A cabinet has a pair of doors that close on foam, and each leaf needs a face that presses the foam. Datum: sideways from the middle of the doorway, upward from the cabinet's base.

Each leaf is a folded tray of 1.5 mm steel, 15 mm deep, from 1 to 368 mm sideways and 26 to 330 mm up. Its top, bottom and hinge-side flanges and an upright rib at 10 to 11.5 mm end in one plane. The foam on the frame lies at 335 to 345 mm on the hinge side, at 28 to 38 and 318 to 328 mm up, and over the centre post out to 18 mm. It is to be squeezed by 3 mm.

The window spans 66 to 318 mm and must stay clear. One leaf has a latch at 30 mm, 179 mm up, with a nut 22 mm across its corners. Damp, dusty air; 60 a year for both leaves.

The leaf's own flanges can't do this: the hinge-side flange lies 21.5 mm beyond the foam, those at top and bottom miss it by 0.5 mm, and the rib's 1.5 mm edge would only cut into it. So the tray gets a flat frame, laser-cut from 1.5 mm DC01, seam-welded to flanges and rib and powder-coated.

It is 358 × 304 mm outside, from the rib to the hinge edge, with an opening of 313 × 276 mm. That makes the strips 14 mm wide at top and bottom, 35 mm at the hinge and 10 mm at the post. At the opening they overlap the foam by 2 mm, which allows for a leaf that hangs slightly off.

A round notch of 24 mm makes room for the latch's nut. It stops at 18 mm, where the foam ends, so the seal is unbroken. Being flat, the same piece turned over fits the other leaf, and both leaves keep the notch.

The model, in CadQuery:

```python
"""Lower door liner, drawn lying flat: x runs sideways from the middle of the doorway to the hinge, y upward from the cabinet's base, and z = 0 is the middle of the sheet."""

import cadquery as cq

CAB_T = 1.5
OPENING = 370
SILL, HEADER, DOOR_GAP = 24, 332, 2
STOP_W = 14
POST_W = 36
JAMB_W = 35                                                             # puts the foam beyond the circle that the leaf's heel sweeps
DOOR_RIB_Y = 10
LINER_SPARE, NUT_ROOM = 2, 24                                           # overlap of the foam at the liner's opening; diameter of the notch for the latch's nut
HANDLE_Y = 30
HANDLE_Z = 179


def rounded(w, h, r, at=(0, 0)):
    return cq.Workplane("XY").box(w, h, CAB_T).edges("|Z").fillet(r).translate((at[0], at[1], 0))


inner, outer = POST_W / 2 + LINER_SPARE, OPENING - JAMB_W - LINER_SPARE
heel, middle = OPENING - DOOR_GAP, (SILL + HEADER) / 2

liner = rounded(heel - DOOR_RIB_Y, HEADER - SILL - 2 * DOOR_GAP, 1, ((heel + DOOR_RIB_Y) / 2, middle))
window = rounded(outer - inner, HEADER - SILL - 2 * (STOP_W + LINER_SPARE), 4, ((outer + inner) / 2, middle))
notch = cq.Workplane("XY").center(HANDLE_Y, HANDLE_Z).circle(NUT_ROOM / 2).extrude(CAB_T, both=True)

result = liner.cut(window).cut(notch)
```
